We need the link that turns a piston's upright stroke into the sideways motion of two gripper jaws, pushing and pulling. z is measured from the finger face, x from the centre; positions are with the jaws shut.

- Each jaw has a slot leaning outward 25° from upright: neck 3.4 wide, then a chamber 6.4 wide and 1.7 deep. The chamber starts 2.5 outside a plane through x 3.2, z 10.1. Inward of the neck, from 0.2 outside that plane, the jaw is open 6.4 wide.
- Travel is 5.36 down. The ceiling above is at z 10.3, a fixed plate below at z 1.81.
- A 6.1 bore from z 10.3 to 14.8 guides the upper end, with an O-ring inside and a 0.3 chamfer at its lower mouth.
- The piston seats at z 21.3 in a 6.1 socket, held by an M3 screw reaching down to z 17.2.

One jaw can pull with 250 N along x. Greased sliding over millions of strokes. Yearly need: 1,500.

Small faces slide under load for millions of strokes, so the surface must be hard and the core tough. 16MnCr5 is case-hardened to 60 HRC, 0.4 deep, then ground. The rod is turned from bar; the head is milled, each wing in an angled fixture.

The head is 2.7 high, from z 7.4 to 10.1. That leaves 0.2 under the ceiling and, after the stroke, 0.23 above the plate.

Each wing is 1.66 thick, so 0.86 of tough core remains between the cases. Its hooks stand 1.6 out from a 3 mm web. At 250 N / cos 25° = 276 N, each hook carries 138 N at a lever of 0.9 mm: 138 × 0.9 / (2.98 × 1.66² / 6) = 91 MPa.

The rod is 6.05, for 0.05 play in its bore, with a 0.5 radius at its root. A small taper at the top spares the O-ring, and an M3 thread 4.9 deep takes the screw. The thread is masked during carburising: a case 0.4 deep would harden its 0.27 high ridges right through and leave them brittle.

CAD program (FreeCAD, mm):

```python
"""Wedge hook."""

import math

import FreeCAD as App
import Part
from FreeCAD import Vector

M1_6, M2, M2_5, M3 = 1.6, 2, 2.5, 3
PITCH = {M1_6: 0.35, M2: 0.4, M2_5: 0.45, M3: 0.5}
DRILL_POINT = 140
EDGE, LEAD_IN = 0.2, 0.3  # broken edges; chamfers where pieces enter each other
LENGTH = 50
HEIGHT = 24.3
WEDGE_ANGLE = 25  # flanks to the piston's axis
SLOPE = math.tan(math.radians(WEDGE_ANGLE))
HEAD_TOP, HEAD_HEIGHT, HEAD_WIDTH, WEB_WIDTH = 10.1, 2.7, 6.2, 3
CORE_X, HOOK_GAP, WING_T = 3.2, 2.5, 1.7  # core at the head's top, then groove and wing across the flank
HOOK_PLAY = 0.02
FLANK = App.Placement(Vector(CORE_X, 0, HEAD_TOP), App.Rotation(Vector(0, 1, 0), WEDGE_ANGLE))  # section across the right-hand T
ROD_BORE, ROD_PLAY = 6.1, 0.05
ROD_D = ROD_BORE - ROD_PLAY
HUB_Z = 20.4
SOCKET_DEPTH = 0.9
ROD_END = HUB_Z + SOCKET_DEPTH
ROD_TAP, ROD_DRILL, ROD_LEAD, ROD_LEAD_RUN, ROD_ROOT_R = 4.9, 5.8, 0.25, 0.45, 0.5


def point_length(d):
    """Height of a drill's cone."""
    return d / 2 / math.tan(math.radians(DRILL_POINT / 2))


def tap_drill(d):
    return round(d - PITCH[d], 2)


def polyline(*profile):
    """The wire through points of (x, z)."""
    return Part.makePolygon([Vector(x, 0, z) for x, z in profile])


def turned(wire):
    """The solid swept by a closed outline about Z."""
    return Part.Face(wire).revolve(Vector(0, 0, 0), Vector(0, 0, 1), 360)


def hole(*steps, sink=0, point=False):
    """The room of a hole from z = 0 down: steps of (diameter, depth), a 90 degree countersink, a drill's point."""
    r = steps[0][0] / 2
    profile = [(0, 0), (sink / 2, 0), (r, r - sink / 2)] if sink else [(0, 0), (r, 0)]
    for (d, depth), (below, _) in zip(steps, (*steps[1:], (0, 0))):
        profile += [(d / 2, -depth), (below / 2, -depth - (point_length(d) if point and not below else 0))]
    return turned(polyline(*profile, profile[0]))


def tapped(d, thread_depth, drill_depth, sink=0):
    return hole((d, thread_depth), (tap_drill(d), drill_depth), sink=sink, point=True)


def flank_x(across, z):
    """Where a face of the wedge gear, so far out from the core's flank, crosses the height z."""
    return CORE_X + across / math.cos(math.radians(WEDGE_ANGLE)) - (HEAD_TOP - z) * SLOPE


low, wing = HEAD_TOP - HEAD_HEIGHT, HOOK_GAP + WING_T - HOOK_PLAY

# One half of the head, with a groove behind the wing on each side
tip = flank_x(wing, HEAD_TOP) - LEAD_IN
section = polyline((0, low), (flank_x(wing, low), low), (tip, HEAD_TOP - LEAD_IN / SLOPE), (tip, HEAD_TOP), (0, HEAD_TOP), (0, low))
section.translate(Vector(0, -HEAD_WIDTH / 2, 0))
half = Part.Face(section).extrude(Vector(0, HEAD_WIDTH, 0))
gap = HOOK_GAP + HOOK_PLAY
grooves = Part.makeBox(gap, 2 * HEAD_WIDTH, 4 * HEAD_HEIGHT, Vector(0, -HEAD_WIDTH, -2 * HEAD_HEIGHT))
web = Part.makeBox(gap, WEB_WIDTH, 4 * HEAD_HEIGHT, Vector(0, -WEB_WIDTH / 2, -2 * HEAD_HEIGHT))
half = half.cut(grooves.cut(web).transformed(FLANK.toMatrix()))
head = half.fuse(half.mirror(Vector(0, 0, 0), Vector(1, 0, 0))).removeSplitter()

# Rod, with a radius at its root and a lead-in for its seal
r = ROD_D / 2
side = polyline((r, HEAD_TOP + ROD_ROOT_R), (r, ROD_END - ROD_LEAD_RUN), (r - ROD_LEAD, ROD_END), (0, ROD_END), (0, HEAD_TOP), (r + ROD_ROOT_R, HEAD_TOP))
mid = ROD_ROOT_R * (1 - math.cos(math.radians(45)))
root = Part.Arc(Vector(r + ROD_ROOT_R, 0, HEAD_TOP), Vector(r + mid, 0, HEAD_TOP + mid), Vector(r, 0, HEAD_TOP + ROD_ROOT_R)).toShape()
rod = turned(Part.Wire(side.Edges + [root]))

wedge = head.fuse(rod).removeSplitter()
wedge = wedge.common(Part.makeBox(LENGTH, HEAD_WIDTH, 2 * HEIGHT, Vector(-LENGTH / 2, -HEAD_WIDTH / 2, -HEIGHT)))
wedge = wedge.cut(tapped(M3, ROD_TAP, ROD_DRILL, M3 + 2 * EDGE).translated(Vector(0, 0, ROD_END)))

result = wedge.removeSplitter()
Part.show(result)
```
